A toy squid's drill is spun by hand. This piece hangs the hollow drill cone from the head. Heights are from the cone's rim, up positive.

- Bearing hole 4.9 mm, from 16.1 to 23.5 mm. The piece goes in from below.
- A retaining ring is then pressed on the upper end, between 23.6 and 25.6 mm. It grips a 3.2 mm bar.
- The cone's mouth is 18.0 mm across, with a ledge at -2.1 mm.
- The cone's interior narrows from 16.8 mm across at the ledge to 5.2 mm at -45. From there to -52 mm it has a hole for a cross axle of 4.8 mm over 1.8 mm ribs. In the lowest 2.4 mm of the hole two pads, 4.72 mm apart, pinch the axle and hold the cone on.
- The cone's point is at -61.4 mm. It may take the figure's weight, 2.1 N, sideways.
- Visible parts look like polished metal.
- 50,000 a year.

One moulding does four jobs. At the top is a 3.2 mm bar, 2 mm long, for the ring. Below it a plain 4.8 mm shaft runs through the bearing without a step, so it can enter from below. A 17.8 mm lid closes the cone's mouth and centres it. Under the lid a cross axle runs down to -51.8 mm and keys the cone near its point.

A side force at the point bends the axle most just under the lid, with a lever of about 59 mm. The plain cross section has a modulus of 7.0 mm³, so 2.1 N would give 2.1 × 59 / 7.0 = 18 MPa there. A sharp corner can double that to 36 MPa, which is too close to the limit of ABS, and with a 0.5 mm fillet alone it would still be about 1.8 times as much, 32 MPa. So the axle has a solid, tapered root, 5.9 mm across at the lid, no thicker than the foot of the shaft above. Its modulus there is π × 5.9³ / 32 = 20 mm³, and the stress is 2.1 × 59 / 20 = 6 MPa before any rise at the corner. A 0.5 mm fillet eases that corner, and another the foot of the round shaft. The cone leaves room for the root.

The axle is now weakest where the taper has sunk in between the ribs, about 4.5 mm under the lid. It slopes by only 20°, so the ribs leave it without a sharp step. The lever there is about 54 mm, so 2.1 N gives 2.1 × 54 / 7.0 = 16 MPa, which is safe for ABS. At 5 N it is 39 MPa, close to the limit.

The weakest place of the whole piece is the foot of the round shaft. The lever there is about 65 mm and the modulus is π × 4.8³ / 32 = 10.9 mm³, so 2.1 N gives 2.1 × 65 / 10.9 = 12.5 MPa. Even with its fillet, the step raises that about 1.6 times, to 20 MPa, which is safe for ABS. At 5 N it is 48 MPa, at the limit, so rough play can break it.

ABS takes chrome plating. The piece is injection moulded, split lengthwise. The bar, the axle and the part of the shaft that runs in the bearing are masked, so the plating doesn't change their fits.

CAD program (CadQuery, mm):

```python
"""Drill shaft. From the top: a bar for the retaining ring (the bush), the shaft, which runs in the head without a step, a lid for the cone's mouth, and a cross axle that keys the cone.
The cone's rim is at z = 0."""

import cadquery as cq

PLATE = 3.2
SIDE_GAP = 0.1
RIB = 1.0
LEAD_IN = 0.3
BAR_D = 3.2
AXLE_D, AXLE_RIB = 4.8, 1.8
PIN_D = 4.8
COLLAR_D = 5.9
UPPER_HUB_Z = -4 * PLATE
DRILL_Z = -38.5
LID_SEAT_H = 2.1
LID_D = 17.8
LID_T = 1.2
DRILL_KEY_TOP, DRILL_KEY_FOOT = -45.0, -52.0  # the cone's axle hole
DRILL_HOLLOW = [(8.4, -LID_SEAT_H), (7.6, -26.5), (5.3, -38.5), (3.9, -43.5), (2.6, DRILL_KEY_TOP)]
BUSH_H = 2.0
END_PLAY = 0.2
BUSH_Z = UPPER_HUB_Z - END_PLAY / 2 - BUSH_H
SHAFT_FOOT_H, SHAFT_FILLET = 3.6, 0.5
AXLE_ROOT_L = 8.0  # a taper under the lid, out of which the axle's ribs grow without a sharp step


def cross(across, rib):
    """The four-ribbed section of an axle or of its hole."""
    return (
        cq.Sketch()
        .rect(2 * across, rib)
        .rect(rib, 2 * across)
        .circle(across / 2, mode="i")
        .clean()
    )


def axle(length):
    """A cross axle along z, about its middle."""
    blank = cq.Workplane("XY").cylinder(length, AXLE_D / 2).edges("%CIRCLE").chamfer(2 * LEAD_IN)
    return (
        cq.Workplane("XY", origin=(0, 0, -length / 2))
        .placeSketch(cross(2 * AXLE_D, AXLE_RIB))
        .extrude(length)
        .intersect(blank)
    )


SHAFT_SHOULDER = BUSH_Z - DRILL_Z
SHAFT_END = DRILL_KEY_FOOT + 2 * SIDE_GAP

low, lid = -LID_SEAT_H, LID_D / 2
points = [
    (0, low - LEAD_IN - AXLE_ROOT_L),
    (COLLAR_D / 2, low - LEAD_IN),
    (DRILL_HOLLOW[0][0] - 0.2, low),
    (lid, low),
    (lid, low + LID_T),
    (COLLAR_D / 2, low + LID_T + LEAD_IN),
    (COLLAR_D / 2, SHAFT_FOOT_H),
    (PIN_D / 2, SHAFT_FOOT_H),
    (PIN_D / 2, SHAFT_SHOULDER),
    (0, SHAFT_SHOULDER),
]
outline = (
    cq.Sketch()
    .polygon(points + points[:1])
    .vertices(cq.selectors.NearestToPointSelector((PIN_D / 2, SHAFT_FOOT_H, 0)))
    .fillet(SHAFT_FILLET)
    .reset()
    .vertices(cq.selectors.NearestToPointSelector((COLLAR_D / 2, low - LEAD_IN, 0)))
    .fillet(SHAFT_FILLET)
    .reset()
)
shaft = cq.Workplane("XZ").placeSketch(outline).revolve(360, (0, 0, 0), (0, 1, 0))

bar = (
    cq.Workplane("XY", origin=(0, 0, SHAFT_SHOULDER))
    .circle(BAR_D / 2)
    .extrude(BUSH_H)
    .faces(">Z")
    .edges()
    .chamfer(LEAD_IN)
)

key = axle(low + RIB - SHAFT_END).translate((0, 0, (SHAFT_END + low + RIB) / 2))

result = shaft.union(bar).union(key)
```
